- Front end of a hollow shaft in a robot's forearm; it carries a bevel gear.
- Datum: the gear's apex, with z running back along the shaft.
- Gear: its back lies at z = 84, with eight M8 screws and two 8 mm dowels on a 152 mm circle.
- A pair of bearings, 130 mm outside, fills z = 64 to 96. The gear houses its front part; this piece takes the rest. A seal of 115 mm outside, 12 wide, follows.
- A tapered bearing of 130 mm bore sits at z = 116 to 148, behind a 2 mm shim. A lip seal runs on 130 mm up to z = 164.
- The shaft's tube, 120 × 4 mm, begins at z = 185.
- An inner shaft, 95 mm at its widest, is passed through.
- Torque: 1,300 N m, peak 2,600. The gears press the tapered bearing with up to 52 kN in a stop.
- Closed grease room; 400 a year.

Everything here is round and shares one axis, so the head is turned from hollow bar. S355 welds to the tube without preheating trouble. Seats and faces are ground and the holes drilled after welding, since the weld would pull them out of true.

A flange 172 mm across and 20 mm thick takes the gear's screws and dowels. Behind it a 142 mm shoulder bears on the shim, which sets the tapered bearing. Bearing and lip seal share one ground diameter of 130 mm.

Inside, a step at z = 96 stops the bearing pair, and the seal sits in a smaller bore behind it. The bore then stays at 104 mm, 4.5 mm clear of the inner shaft all round. That leaves a 13 mm wall under the tapered bearing.

At the rear a spigot enters the tube by 16 mm, centres it and backs the butt weld. The tube beside the weld sees 32 MPa of shear at 2,600 N m.

CAD program (CadQuery, mm):

```python
"""Middle shaft head."""

import cadquery as cq

PRESS = 0.01  # radial interference of a bearing ring in its seat
SHIM = 2  # shims are ground to suit when they are fitted

# Bearings and seals: radii and widths
HEAD_BEARING_BORE, HEAD_BEARING_WIDTH = 65, 32  # 32926, static rating 365 kN: both bevel meshes put 26 kN on it, and 52 kN in a stop
INNER_BEARING_OUTER, INNER_BEARING_WIDTH = 65, 16  # RB 9016, in matched pairs
MIDDLE_SEAL_WIDTH = 12
INNER_SEAL_OUTER, INNER_SEAL_WIDTH = 57.5, 12

MIDDLE_WELD = 185
MIDDLE_TUBE_RADIUS, MIDDLE_TUBE_WALL = 60, 4
MIDDLE_FRONT = 84
FRONT_BEARING_AT = 116
INNER_BEARING_AT = 64
INNER_BEARING_END = INNER_BEARING_AT + 2 * INNER_BEARING_WIDTH
BEVEL_BOLT_CIRCLE = 152
WELD_SPIGOT = 16
# The head butts on the tube and its spigot backs the weld. Seats and faces at both ends are ground on one axis after welding.
SPIGOT_RADIUS = MIDDLE_TUBE_RADIUS - MIDDLE_TUBE_WALL - 0.3
SPIGOT_END = MIDDLE_WELD + WELD_SPIGOT

FRONT_SHOULDER, HEAD_FLANGE = FRONT_BEARING_AT + HEAD_BEARING_WIDTH, 20
# two seals keep the wrist's grease out of the tubes
MIDDLE_SEAL_END = FRONT_SHOULDER + MIDDLE_SEAL_WIDTH + 4
INNER_SEAL_END = INNER_BEARING_END + INNER_SEAL_WIDTH + 2
FLANGE_BACK = MIDDLE_FRONT + HEAD_FLANGE

# Half section, with its chamfers and the radius behind the flange
head = (
    cq.Workplane("XZ")
    .moveTo(INNER_BEARING_OUTER, MIDDLE_FRONT + 0.5)
    .lineTo(INNER_BEARING_OUTER + 0.5, MIDDLE_FRONT)
    .lineTo(86 - 1, MIDDLE_FRONT)
    .lineTo(86, MIDDLE_FRONT + 1)
    .lineTo(86, FLANGE_BACK - 1)
    .lineTo(86 - 1, FLANGE_BACK)
    .lineTo(71 + 0.8, FLANGE_BACK)
    .tangentArcPoint((-0.8, 0.8), relative=True)
    .lineTo(71, FRONT_BEARING_AT - SHIM)
    .lineTo(HEAD_BEARING_BORE + PRESS, FRONT_BEARING_AT - SHIM)
    .lineTo(HEAD_BEARING_BORE + PRESS, MIDDLE_SEAL_END)
    .lineTo(MIDDLE_TUBE_RADIUS, MIDDLE_SEAL_END + 12)
    .lineTo(MIDDLE_TUBE_RADIUS, MIDDLE_WELD)
    .lineTo(SPIGOT_RADIUS, MIDDLE_WELD)
    .lineTo(SPIGOT_RADIUS, SPIGOT_END - 1)
    .lineTo(SPIGOT_RADIUS - 1, SPIGOT_END)
    .lineTo(52 + 1, SPIGOT_END)
    .lineTo(52, SPIGOT_END - 1)
    .lineTo(52, INNER_SEAL_END)
    .lineTo(INNER_SEAL_OUTER, INNER_SEAL_END)
    .lineTo(INNER_SEAL_OUTER, INNER_BEARING_END + 1)
    .lineTo(INNER_SEAL_OUTER + 1, INNER_BEARING_END)
    .lineTo(INNER_BEARING_OUTER, INNER_BEARING_END)
    .close()
    .revolve(360, (0, 0, 0), (0, 1, 0))
)

# Holes through the flange, from its front face, which looks down
front = cq.Plane(origin=(0, 0, MIDDLE_FRONT), xDir=(1, 0, 0), normal=(0, 0, -1))
bevel_bolts = (
    cq.Workplane(front)
    .polarArray(BEVEL_BOLT_CIRCLE / 2, 0, 360, 8)
    .circle(8 / 2)
    .extrude(-HEAD_FLANGE)
)
# reamed under size, so that their dowels stay in
bevel_dowels = (
    cq.Workplane(front)
    .polarArray(BEVEL_BOLT_CIRCLE / 2, 22.5, 360, 2)
    .circle((8 - 0.02) / 2)
    .extrude(-HEAD_FLANGE)
)

result = head.cut(bevel_bolts).cut(bevel_dowels)
```
